Worm-drive housing of a gas cutting carriage. From the axle, mm: u along the motor, rising 30° rearward; v square to it; w toward the torch.

- Axle: 6001 bearing at w 23 to 31, 12 x 22 x 7 seal ending at 38.5.
- Cover joint: w −26.5.
- Cross shaft along v at u 27.5, w 16: 608 bearing at v 24 to 31, thrust 160 N; retainer's 26 spigot at v −28, two M3, 38 apart.
- Motor: flange u 63, v 16, pilot 20, M4 at ±21.5.
- Body, same flange: M4 at v −26.5 and 59, w ±22.
- Protective earth of the 220 V supply, same flange: M4 at v 49, w 0, on bare metal.
- Clutch: M6 post at u 12, v −28, w 0.5; 3 mm rod crosses the flange at v −14, w −8.5, entering 6 higher.
- Slide holder: vertical face 40 ahead, M5 at heights 14, 14, 52, w 8, −16, 0.
- Heat shields: M4 at w 40, (52, −16.5) and (−24, 30).
- Grease-filled. 1,500 yearly.

Two shafts and a motor held in line, and a grease-tight room, call for one rigid shell. At 1,500 a year I die-cast it in A380 with a 3 mm side wall, 3.2 to 6.5 mm round the joint, and about 1 degree of draft, open toward the cover so that one core forms the room.

Joint, flange, floor and nose are faced, and the seats bored. The outer rings slide into H7 bores, so no fitting force passes through the balls.

The upper 608 sits in a shelf cast out from the side wall. Its shoulder is only 1.6 to 1.8 mm thick, but 160 N over π x 22 x 1.6 mm is 1.4 MPa in shear.

The clutch rod's hole is a slot, because the rod enters higher than it runs. The motor's 54 mm square flange covers only its upper half; below that it leaves about 9 mm² beside the rod, through which grease would creep into the motor's housing. I close this with a felt pad 10 mm wide, 7 high and 3 thick, slit from its upper edge for the rod. Once the motor is screwed on, the pad is pushed up over the rod against the motor's flange and glued to the case. It reaches from v −11 to −18 and the slot ends at −16, so it laps the metal by 2 mm below and 3.3 mm at each side. Posts in the room take the cover's M4 screws, and a thickened rib in the floor gives the M6 post its thread. Above v 50 the case steps back from w 33 to 13. A small side opening takes fresh grease.

The part in FreeCAD (millimetres):

```python
"""Gear case."""

import math
import FreeCAD as App
import Part
from FreeCAD import Vector

SLOPE = 30
RAIL_T = 4
TREAD_D = 62
AXLE_Z = RAIL_T + TREAD_D / 2
PITCH = {2.5: 0.45, 3: 0.5, 4: 0.7, 5: 0.8, 6: 1, 8: 1.25}  # ISO coarse threads
LEAD = 0.5  # chamfer that leads into a bore
TIGHT = -0.02


def sin(angle):
    return math.sin(math.radians(angle))


def cos(angle):
    return math.cos(math.radians(angle))


def tan(angle):
    return math.tan(math.radians(angle))


X, Y, Z = Vector(1, 0, 0), Vector(0, 1, 0), Vector(0, 0, 1)
U = Vector(cos(SLOPE), 0, sin(SLOPE))
V = Vector(-sin(SLOPE), 0, cos(SLOPE))


def uv(x, z, *corner):
    """A point of the side view, in the body's frame."""
    p = Vector(x, 0, z - AXLE_Z)
    return (p.dot(U), p.dot(V), *corner)


def outline(corners, w, inset=0):
    """A wire at height w through convex corners (x, y), or (x, y, radius) where they are rounded, drawn in by inset."""
    points, spans = [Vector(c[0], c[1], w) for c in corners], []
    for k, (p, c) in enumerate(zip(points, corners)):
        a = (points[k - 1] - p).normalize()
        b = (points[(k + 1) % len(points)] - p).normalize()
        half = math.degrees(a.getAngle(b)) / 2
        inward = (a + b).normalize()
        p = p + inward * (inset / sin(half))
        if len(c) < 3 or not c[2]:
            spans.append((p, None, p))
            continue
        r = c[2] - inset
        spans.append((p + a * (r / tan(half)), p + inward * (r * (1 / sin(half) - 1)), p + b * (r / tan(half))))
    edges = []
    for (start, middle, end), (following, _, _) in zip(spans, spans[1:] + spans[:1]):
        if middle is not None:
            edges.append(Part.Arc(start, middle, end).toShape())
        if (following - end).Length > 1e-6:
            edges.append(Part.LineSegment(end, following).toShape())
    return Part.Wire(edges)


def rect(x0, x1, y0, y1, r=0):
    return [(x0, y0, r), (x1, y0, r), (x1, y1, r), (x0, y1, r)]


def rod(point, axis, d, depth, d_end=None):
    """A round or tapered plug from point along axis."""
    if d_end:
        return Part.makeCone(d / 2, d_end / 2, depth, Vector(point), Vector(axis))
    return Part.makeCylinder(d / 2, depth, Vector(point), Vector(axis))


def hole(point, axis, d, depth, tap=0, through=False):
    """One line of a hole table. d is the finished size; tap is the thread's depth, under which the core drill goes on to depth."""
    return dict(at=Vector(point), along=Vector(axis), d=d, depth=depth, tap=tap, through=through)


def lead_in(point, axis, d, lead=LEAD):
    """The chamfer at the mouth of a bore that runs from point along axis."""
    return rod(Vector(point) - Vector(axis) * 0.1, axis, d + 2 * lead + 0.2, lead + 0.2, d - 0.2)


def tapped(point, axis, d, depth, through=False):
    return hole(point, axis, d, depth if through else depth + 3 * PITCH[d], depth, through)


def core_d(h):
    return round(h["d"] - PITCH[h["d"]] + 0.01, 1)


def drill(piece, table):
    """Cuts a table of holes from a piece. Blind ones end in the drill's point."""
    for h in table:
        r = h["d"] / 2
        core = core_d(h) / 2 if h["tap"] and not h["through"] else r
        wall = [(r, h["tap"]), (core, h["tap"])] if core < r else []
        tip = h["depth"] + (0 if h["through"] else core / tan(59))
        section = [(0, -0.4), (r, -0.4), *wall, (core, h["depth"]), (0, tip), (0, -0.4)]
        profile = Part.Face(Part.makePolygon([Vector(x, 0, z) for x, z in section]))
        cutter = profile.revolve(Vector(0, 0, 0), Z, 360)
        cutter.Placement = App.Placement(h["at"], App.Rotation(Z, h["along"]))
        piece = piece.cut(cutter)
    return piece


def drafted(corners, w0, w1, edge=0, draft=1.0):
    """A die-cast block on its outline at w0, drawn in toward w1, where its edge is rounded."""
    inset = abs(w1 - w0) * tan(draft)
    block = Part.makeLoft([outline(corners, w0), outline(corners, w1, inset)], True, True)
    if edge:
        block = block.makeFillet(edge, [e for e in block.Edges if abs(e.CenterOfMass.z - w1) < 0.001])
    return block


def boss(u, v, d, w0, w1, draft=1.5):
    """A die-cast boss or core pin: d across at its free end w0, wider at its root w1."""
    return rod((u, v, w0), (0, 0, w1 - w0), d, abs(w1 - w0), d + 2 * abs(w1 - w0) * tan(draft))


def joined(shapes):
    return shapes[0].fuse(shapes[1:]).removeSplitter()


MODULE_1, TEETH_1, WORM_1_D = 0.7, 27, 13.1
MODULE_2, TEETH_2, WORM_2_D = 1.25, 30, 17.5
MOTOR_V = 16
SHAFT_U = (MODULE_2 * TEETH_2 + WORM_2_D) / 2
SHAFT_W = (MODULE_1 * TEETH_1 + WORM_1_D) / 2
AXLE_BEARING_W = 23  # inner faces of the 6001 bearings
AXLE_SEAT_D, SHAFT_SEAT_D = 28.01, 22.01  # H7: the outer rings of the 6001 and 608 bearings slide in by hand, and float
SEAL_W = 38.5
ROD_V = -12.5
ROD_W = -8.5
POST = (12, 0.5)  # the clutch fork's pivot: u, w
NOSE_X, NOSE_Z = -40, 120
CASE_PARTING = -27
CASE_JOINT = -26.5
CASE_W, HUMP_W, HUMP_V = 33, 13, 50
CASE_FLOOR = -28
FLANGE_U, FLANGE_LOW, FLANGE_HIGH, FLANGE_W = 63, -33, 66, 32
CASE_WALL = 3
CASE_TOP_V = (NOSE_Z - AXLE_Z - 60 * sin(SLOPE)) / cos(SLOPE)
CASE_OUTLINE = [(60, CASE_FLOOR - 1.2), uv(7.5, 5.6, 20), uv(-20, 5.6, 14), uv(NOSE_X - 1.2, 27, 14), uv(NOSE_X - 1.2, NOSE_Z - 10, 8), uv(NOSE_X + 9, NOSE_Z, 8), (60, CASE_TOP_V)]
CASE_EAR, CASE_EAR_T = [uv(-38.5, 109, 2.5), uv(-30.5, 134, 7), uv(-17, 134, 7), uv(-6, 116, 2.5)], 7
CASE_ROOM = [(56.5, -24, 3), uv(6.5, 10, 16), uv(-18, 10, 10), uv(NOSE_X + 5.5, 26.5, 10), uv(NOSE_X + 5.5, NOSE_Z - 3.5, 7), (56.5, CASE_TOP_V - 2, 3)]
FLANGE_SCREWS = [(v, w) for v in (-26.5, 59) for w in (-22, 22)]
MOTOR_SCREWS = [(MOTOR_V + dv, w) for dv in (-21.5, 21.5) for w in (-21.5, 21.5)]
COVER_SCREWS = [(45.5, -23), uv(4, 114), uv(-33.5, 101), uv(-33.5, 38)]
COVER_POSTS = [rect(41.5, 49.5, -28.5, -19, 3.7), [uv(*c) for c in rect(-0.2, 8.2, 109.8, 119.5, 3.7)], [uv(*c) for c in rect(-40, -29.7, 97.2, 104.8, 3.6)], [uv(*c) for c in rect(-40, -29.7, 34.2, 41.8, 3.6)]]
COVER_DOWELS = [uv(-37.2, 76), (FLANGE_U - 3.5, -16)]
HOLDER_SCREWS = [(-8, 49), (16, 49), (0, 87)]  # y, z
SHIELD_SCREWS = [(52, -16.5), (-24, 30)]
SHIELD_W = 40
GREASE_AT, GREASE_D, GREASE_PITCH = (33, 24), 39, 28
GREASE_SCREWS = [(GREASE_AT[0] + s * GREASE_PITCH / 2, GREASE_AT[1] - 4) for s in (-1, 1)]
RETAINER_PITCH, RETAINER_D = 38, 26
SHELF, SHELF_FACE_D = (23.5, 32.5), 23.2  # v of the rib that holds the upper bearing, and the spot face round its seat
UPPER_BEARING_V = 24
PILOT_D = 20
EARTH_AT = (49, 0)  # v, w
ROD_SLOT = (ROD_V - 1.8, ROD_V + 5, 3.4)  # from, to, width; a glued felt pad closes what the motor's flange leaves open


def seal_mouth(w):
    """The cast chamfer that leads a 22 mm seal into the face at w."""
    out = math.copysign(1, w)
    return boss(0, 0, 20, w - out * (1 + LEAD), w + out * 1.5, 45)


def gear_case_forms():
    """What the die's halves form: the skin, the room, what stands in the room, and what is sunk from outside."""
    shell = drafted(CASE_OUTLINE, CASE_PARTING, CASE_W)
    step = drafted(rect(-90, 120, HUMP_V, 200), CASE_W + 1, HUMP_W, edge=3, draft=2)
    shell = shell.cut(step).Solids[0]
    rims = [e for e in shell.Edges if min(abs(e.CenterOfMass.z - w) for w in (CASE_W, HUMP_W)) < 0.01]
    shell = shell.makeFillet(3.5, [e for e in rims if e.CenterOfMass.x < 58 and (e.CenterOfMass.z > HUMP_W + 1 or e.CenterOfMass.y > HUMP_V + 6)])
    flange = drafted(rect(56.6, FLANGE_U + 1.3, FLANGE_LOW - 0.5, FLANGE_HIGH + 0.5), CASE_PARTING, FLANGE_W, draft=0.8)
    flange = flange.makeFillet(6, [e for e in flange.Edges if abs(e.CenterOfMass.z - FLANGE_W) < 0.01 and e.Length < 10])
    ear = drafted(CASE_EAR, CASE_PARTING, CASE_PARTING + CASE_EAR_T, edge=2, draft=2)
    skin = joined([shell, flange, ear, boss(0, 0, 33, SEAL_W, CASE_W - 1, 5), boss(*GREASE_AT, 45, CASE_W + 2.5, CASE_W - 1, 8), *[boss(*p, 8.4, SHIELD_W, CASE_W - 4, 2) for p in SHIELD_SCREWS]])
    room = drafted(CASE_ROOM, CASE_PARTING - 1, CASE_W - CASE_WALL, edge=1.5, draft=1.3)
    room = room.cut(drafted(rect(-90, 120, HUMP_V - 4.5, 200), CASE_W + 1, HUMP_W - CASE_WALL, edge=3, draft=2)).Solids[0]
    cores = [boss(0, 0, 26.6, AXLE_BEARING_W + 7.5, AXLE_BEARING_W - 1), boss(0, 0, 20.6, SEAL_W + 1, AXLE_BEARING_W)]
    seat = boss(0, 0, 36, AXLE_BEARING_W, CASE_W).cut(cores)
    posts = [drafted(post, CASE_W, CASE_PARTING, draft=0.7).cut(boss(*p, 2.6, CASE_PARTING + 7, CASE_PARTING - 1, 1.8)) for post, p in zip(COVER_POSTS, COVER_SCREWS)]
    shelf = drafted(rect(SHAFT_U - 14, SHAFT_U + 14, SHELF[0] - 0.4, SHELF[1] + 0.4, 1.5), CASE_W - 1, 2, draft=0.7)
    posts.append(drafted(rect(POST[0] - 6, POST[0] + 6, CASE_FLOOR + 1, CASE_FLOOR + 7.5, 2.5), CASE_W - 1, POST[1] - 7, draft=0.7))  # for the fork post's thread
    sunk = [boss(*GREASE_AT, GREASE_D + 1, CASE_W, CASE_W + 4, 8), boss(GREASE_AT[0], GREASE_AT[1] - 11, 14, CASE_W - CASE_WALL - 1, CASE_W + 1, 3),
            *[boss(*p, 2.6, SHIELD_W - 6, SHIELD_W + 1, 1.8) for p in SHIELD_SCREWS], seal_mouth(SEAL_W)]
    return skin, joined([room, *cores]), [seat, shelf, *posts], sunk


NOSE_OUT = Vector(-cos(SLOPE), sin(SLOPE), 0)  # the front face's normal, in the body's frame
CASE_JOINT_HOLES = [*[tapped((*p, CASE_JOINT), Z, 4, 9) for p in COVER_SCREWS], *[hole((*p, CASE_JOINT), Z, 3 + TIGHT, 7) for p in COVER_DOWELS]]
CASE_FLANGE_HOLES = [tapped((FLANGE_U, v, w), -X, 4, 8, through=v > -20) for v, w in [*FLANGE_SCREWS, *MOTOR_SCREWS, EARTH_AT]]
CASE_FLOOR_HOLES = [*[tapped((SHAFT_U + s * RETAINER_PITCH / 2, CASE_FLOOR, SHAFT_W), Y, 3, 9.5, through=True) for s in (-1, 1)], tapped((POST[0], CASE_FLOOR, POST[1]), Y, 6, 7.5, through=True)]
CASE_NOSE_HOLES = [tapped((*uv(NOSE_X, z), -y), -NOSE_OUT, 5, 8, through=True) for y, z in HOLDER_SCREWS]
CASE_SIDE_HOLES = [*[tapped((*p, SHIELD_W), -Z, 4, 6.2) for p in SHIELD_SCREWS], *[tapped((*p, CASE_W), -Z, 3, 3.5, through=True) for p in GREASE_SCREWS]]
CASE_SEATS = [((0, 0, AXLE_BEARING_W), Z, AXLE_SEAT_D), ((FLANGE_U, MOTOR_V, 0), -X, PILOT_D), ((SHAFT_U, CASE_FLOOR, SHAFT_W), Y, RETAINER_D),
              ((SHAFT_U, SHELF[0], SHAFT_W), Y, SHAFT_SEAT_D)]  # mouth, direction, diameter
CASE_HOLES = CASE_JOINT_HOLES + CASE_FLANGE_HOLES + CASE_FLOOR_HOLES + CASE_NOSE_HOLES + CASE_SIDE_HOLES

skin, room, inside, sunk = gear_case_forms()
case = skin.cut(room.cut(inside))
case = case.cut(sunk)
# machined faces: joint, flange, floor and nose
case = case.cut(rod((0, 0, CASE_JOINT), -Z, 400, 20))
case = case.cut(rod((FLANGE_U, 0, 0), X, 400, 20))
case = case.cut(Part.makeBox(75, 9, 80, Vector(-20, CASE_FLOOR - 9, -40)))
case = case.cut(rod((*uv(NOSE_X, 50), 0), NOSE_OUT, 400, 20))
# seats: 6001 bearing and seal, motor pilot, retainer, 608 bearing
case = case.cut(rod((0, 0, AXLE_BEARING_W - 1), Z, AXLE_SEAT_D, 9))
case = case.cut(rod((0, 0, AXLE_BEARING_W), Z, 22, 20))
case = case.cut(rod((FLANGE_U, MOTOR_V, 0), -X, PILOT_D, 10))
case = case.cut(rod((SHAFT_U, CASE_FLOOR, SHAFT_W), Y, RETAINER_D, 8.5))
case = case.cut(rod((SHAFT_U, SHELF[0] - 2, SHAFT_W), Y, SHAFT_SEAT_D, UPPER_BEARING_V + 7 - SHELF[0] + 2))
case = case.cut(rod((SHAFT_U, SHELF[0], SHAFT_W), Y, 18, 11))
case = case.cut(rod((SHAFT_U, SHELF[0], SHAFT_W), -Y, SHELF_FACE_D, 1))
for seat in CASE_SEATS:
    case = case.cut(lead_in(*seat))
v0, v1, r = ROD_SLOT[0], ROD_SLOT[1], ROD_SLOT[2] / 2
slot = Part.Wire([
    Part.LineSegment(Vector(FLANGE_U, v0, ROD_W - r), Vector(FLANGE_U, v1, ROD_W - r)).toShape(),
    Part.Arc(Vector(FLANGE_U, v1, ROD_W - r), Vector(FLANGE_U, v1 + r, ROD_W), Vector(FLANGE_U, v1, ROD_W + r)).toShape(),
    Part.LineSegment(Vector(FLANGE_U, v1, ROD_W + r), Vector(FLANGE_U, v0, ROD_W + r)).toShape(),
    Part.Arc(Vector(FLANGE_U, v0, ROD_W + r), Vector(FLANGE_U, v0 - r, ROD_W), Vector(FLANGE_U, v0, ROD_W - r)).toShape(),
])
case = case.cut(Part.Face(slot).extrude(Vector(-9, 0, 0)))
case = drill(case, CASE_HOLES)

result = case.removeSplitter()
Part.show(result)
```
